Between titrations a cap closes the burette's outlet so that titrant neither drips nor dries in the tip. Heights are from the lower end of the threaded guide.

- Guide: outside thread 9.5 mm x 1.5, from 0 to 7.5 mm. Above it is an eye 15.5 mm across.
- Tip: soft fluoropolymer, ending at -12 mm with a thin 2 mm end that must not be loaded. Higher up, a cone widens from 4 mm at -3.2 to 6.3 mm at -0.9, under a 7.5 mm flange that reaches up to 0.
- Retaining strap: a rubbery ring, bore 12.4, outside 15.8, 0.9 mm thick, centred at 0.8 mm. The cap must turn in it and stay attached.
- Must hold 5.5 bar if someone winds the drive with the cap on.
- Touches acids, bases and alcoholic titrants to 1 mol/L.
- Turned by gloved fingers; 10,000 a year.

The seal belongs on the cone, since the thin end would bend. The cap's seat copies the cone 0.08 mm smaller across, so tightening presses the two together. Below it the bore clears the tip and ends 0.3 mm beyond it.

At 5.5 bar over a 6 mm circle the thrust is 0.55 × π × 3² = 16 N, which the thread takes easily. Whether the seat is tight at that pressure has to be tested.

PP suits the titrants. The inside thread needs an unscrewing core, and two jaws shape the outside. A cap that is round all over would turn with the core, so the wide band has two flats, 14 mm across, one in each jaw; they also give gloved fingers a hold. The thread engages for nearly five turns, and the cap's top edge stops 0.3 mm short of the eye.

The strap's ring sits in a groove 12.2 mm across and 1.1 mm wide, where it turns freely. It snaps over a 13.2 mm lip below; the wider band above, up to 15.6 mm, is what the fingers hold. The nose narrows to 6.4 mm around the tip.

The model, in FreeCAD:

```python
"""Tip cap. It seats and seals on the cone of the tip's flange, clear of the thin end.

The guide's lower end is at z = 0.5 here, so heights are 0.5 more than in the brief.
Only TIP_CONE and the z in seat count from that end, as the brief does.
"""

import math

import FreeCAD as App
import Part
from FreeCAD import Vector

GRIP = 0.08
HOSE_D = 4
GUIDE_LOW = 0.5
TIP_THREAD = 9.5
EYE_LOW = 8
TIP_H = GUIDE_LOW
TIP_L = 12
CAP_LOW = -13.5
STRAP_H = 1.3
STRAP_T = 0.9
TIP_CONE = -3.2
FLATS = 14


def outline(points):
    """A face through (x, z) points; a third number rounds that corner."""
    corners = [Vector(p[0], 0, p[1]) for p in points]
    arcs, ends = [], []
    for i, (p, corner) in enumerate(zip(points, corners)):
        start = end = corner
        if len(p) > 2:
            r = p[2]
            back = (corners[i - 1] - corner).normalize()
            ahead = (corners[(i + 1) % len(corners)] - corner).normalize()
            half = back.getAngle(ahead) / 2
            start = corner + back * (r / math.tan(half))
            end = corner + ahead * (r / math.tan(half))
            middle = corner + (back + ahead).normalize() * (r / math.sin(half) - r)
            arcs.append(Part.Arc(start, middle, end).toShape())
        else:
            arcs.append(None)
        ends.append((start, end))

    edges = []
    for i, arc in enumerate(arcs):
        if arc:
            edges.append(arc)
        edges.append(Part.LineSegment(ends[i][1], ends[(i + 1) % len(ends)][0]).toShape())
    return Part.Face(Part.Wire(edges))


def turned(*points):
    """The (radius, height) outline, revolved about the Z axis."""
    return outline(points).revolve(Vector(0, 0, 0), Vector(0, 0, 1), 360)


low, high, floor = STRAP_H - STRAP_T / 2 - 0.1, STRAP_H + STRAP_T / 2 + 0.1, TIP_H - TIP_L - 0.3
seat = [(HOSE_D / 2 + (z - TIP_CONE) / 2 - GRIP / 2, TIP_H + z) for z in (-1.1, TIP_CONE + 0.2)]
part = turned((0, CAP_LOW), (3, CAP_LOW, 0.8), (3.2, -4.5, 1), (6.6, low - 1.2), (6.6, low - 0.1), (6.1, low), (6.1, high),
              (7.8, high + 0.3, 0.8), (7.6, 4.8, 1), (6.4, 5.6), (6.2, EYE_LOW - 0.3),
              (TIP_THREAD / 2, EYE_LOW - 0.3), (TIP_THREAD / 2, TIP_H - 1.1), *seat, (1.6, floor), (0, floor))
# Two flats on the wide band, one in each jaw, hold the cap while the core unscrews. All else is narrower.
part = part.common(Part.makeBox(20, FLATS, 30, Vector(-10, -FLATS / 2, -15))).Solids[0]

result = part
Part.show(result)
```
